This wheel starts an hour counter: a worm turns it slowly, and once a turn it must advance the first figure drum by one figure through a pinion. Positions in mm along its axle, from the plane x = 0.

- Axle: 2.96, fixed.
- Worm: steel, single start, module 0.6, pitch diameter 6.8, outside 8; axis at x 5.15, 11.5 from the axle; 27 worm turns to one of the wheel.
- Pinion: eight teeth, module 0.8, nylon, axis 11.2 from the axle, 126° round from the worm. All eight teeth run from x -2.1 to -0.1; every other one runs on to 1.0.
- The pinion moves exactly a quarter turn per wheel turn and is locked in between.
- First drum's hub ends at x -1.20; frame cheek at 9.0.
- Runs dry against the pinion; 3,000 a year.

It meets steel on one side and nylon on the other, partly dry, so I mould it in acetal.

Three zones lie side by side. From x = -1 to 0, two straight-sided carry teeth push the pinion by two of its eight teeth, a quarter turn. From 0 to 2 there is a smooth rim, about 17.2 mm across, on which two long pinion teeth rest and lock. A slot 1.5 mm wide between the carry teeth runs 1.5 mm into the rim and lets a long tooth through during the carry. The rim is wider than the lock needs, which leaves a strip for the gate that neither pinion nor worm touches. From 2 to 6.5 come the 27 teeth for the worm.

A 1.6 mm web joins rim and hub, so the walls stay thin. The hub runs from -1.16 to 8.95 and spaces the wheel between drum and cheek. Its bore is 3.06 mm, for 0.1 mm of play.

The part in FreeCAD (millimetres):

```python
"""Drive wheel, its axle along Z: Z = 0 is the brief's x = 0. Only band_xs and cheek_xs count from the middle drum."""

from math import acos, cos, degrees, pi, radians, sin, tan

import FreeCAD as App
import Part
from FreeCAD import Vector

run = 0.04
moulded_play = 0.1
end_play = 0.1
module = 0.6
backlash = 0.1
drive_teeth = 27
drums = 5
drum_pitch = 6.5
drum_play = 0.04
drum_axle_d = 3
band_w, gear_w, carry_w, notch_w = 4.3, 1, 1, 1.5  # a drum's rim, teeth, carry teeth and notch
carry_span, notch_gap, notch_depth = 3.3, 1.5, 1.6  # straight flanks finish a carry early, so that slack doesn't add up
lock_w, drive_w = 2, 4.5  # the drive wheel's rim, with room for its gate between pinion and worm, and its teeth
drum_d, drum_hub_d, rim_bore, web_t = 17.15, 5.6, 12, 1.6  # the rim just clears the pinion's long teeth
band_xs = [(k - drums // 2) * drum_pitch - band_w / 2 for k in range(drums, -1, -1)]  # left edges, drive wheel first
rib_t = 2
taper = 1
cheek_xs = (-17.5, 27.5)


def polar(r, angle):
    return Vector(r * cos(radians(angle)), r * sin(radians(angle)), 0)


def spline(points):
    curve = Part.BSplineCurve()
    curve.interpolate(points)
    return curve.toShape()


def tooth_gap(m, teeth, width, thinning):
    """The space between two 20 degree involute teeth, centred on +X."""
    pitch = m * teeth / 2
    base, root, top = pitch * cos(radians(20)), pitch - 1.25 * m, pitch + 1.1 * m
    roll = lambda r: tan(acos(base / r)) - acos(base / r)
    half = lambda r: degrees((pi * m / 2 + thinning) / 2 / pitch - roll(pitch) + roll(r))
    flank = [polar(r, half(r)) for r in (base + (top - base) * (k / 4) ** 2 for k in range(5))]
    mirrored = [Vector(p.x, -p.y, 0) for p in flank]
    corner = root * tan(radians(half(base)))
    tip = Vector(top + m, 0, 0)
    outer = Part.makePolygon([mirrored[-1], tip, flank[-1]])
    inner = Part.makePolygon([flank[0], Vector(root, corner, 0), Vector(root, -corner, 0), mirrored[0]])
    outline = Part.Wire([spline(mirrored)] + outer.Edges + [spline(flank[::-1])] + inner.Edges)
    gap = Part.Face(outline).extrude(Vector(0, 0, width))
    corners = [e for e in gap.Edges if e.BoundBox.XMax < root + 0.01 and e.BoundBox.ZLength > width / 2]
    return gap.makeFillet(0.3 * m, corners)


def gear(m, teeth, width, thinning=backlash):
    """A gear, with a gap on +X."""
    gap = tooth_gap(m, teeth, width, thinning)
    gaps = [gap.rotated(Vector(0, 0, 0), Vector(0, 0, 1), k * 360 / teeth) for k in range(teeth)]
    return Part.makeCylinder(m * (teeth + 2) / 2, width).cut(gaps)


rim_w = lock_w
teeth_w = drive_w
teeth = gear(module, drive_teeth, teeth_w)
hub_end = cheek_xs[1] - rib_t / 2 - 2 * end_play - band_xs[0]

middle = (rim_w + teeth_w) / 2
rim_h = carry_w + rim_w
wheel = Part.makeCone(drum_d / 2, drum_d / 2 + rim_h * tan(radians(0.6)), rim_h, Vector(0, 0, -carry_w))

carry = Part.makeBox(drum_d, carry_span, carry_w, Vector(0, -carry_span / 2, -carry_w))
wheel = wheel.cut(Part.makeCylinder(drum_d, carry_w, Vector(0, 0, -carry_w)).cut(carry))

notch_r = notch_gap / 2
notch_x = drum_d / 2 - notch_depth + notch_r
notch_end = Part.Arc(
    Vector(notch_x, notch_r, -carry_w),
    Vector(notch_x - notch_r, 0, -carry_w),
    Vector(notch_x, -notch_r, -carry_w),
)
notch_sides = Part.makePolygon([
    Vector(notch_x, -notch_r, -carry_w),
    Vector(drum_d / 2 + notch_depth, -notch_r, -carry_w),
    Vector(drum_d / 2 + notch_depth, notch_r, -carry_w),
    Vector(notch_x, notch_r, -carry_w),
])
notch = Part.Face(Part.Wire([notch_end.toShape()] + notch_sides.Edges)).extrude(Vector(0, 0, notch_w + carry_w))
teeth.translate(Vector(0, 0, rim_w))
wheel = wheel.cut(notch).fuse(teeth)

for side in (1, -1):
    start = Vector(0, 0, middle + side * web_t / 2)
    wide = rim_bore / 2 + drum_pitch * tan(radians(taper))
    wheel = wheel.cut(Part.makeCone(rim_bore / 2, wide, drum_pitch, start, Vector(0, 0, side)))

for side, end in ((1, hub_end), (-1, band_w + gear_w + drum_play - drum_pitch)):
    length = abs(end - middle)
    narrow = drum_hub_d / 2 - length * tan(radians(taper))
    wheel = wheel.fuse(Part.makeCone(drum_hub_d / 2, narrow, length, Vector(0, 0, middle), Vector(0, 0, side)))
wheel = wheel.removeSplitter()

web = [e for e in wheel.Edges if abs(abs(e.CenterOfMass.z - middle) - web_t / 2) < 0.01]
wheel = wheel.makeFillet(0.5, web)
axle_hole_d = drum_axle_d - run + moulded_play
wheel = wheel.cut(Part.makeCylinder(axle_hole_d / 2, 3 * drum_pitch, Vector(0, 0, -drum_pitch)))

result = wheel
Part.show(result)
```
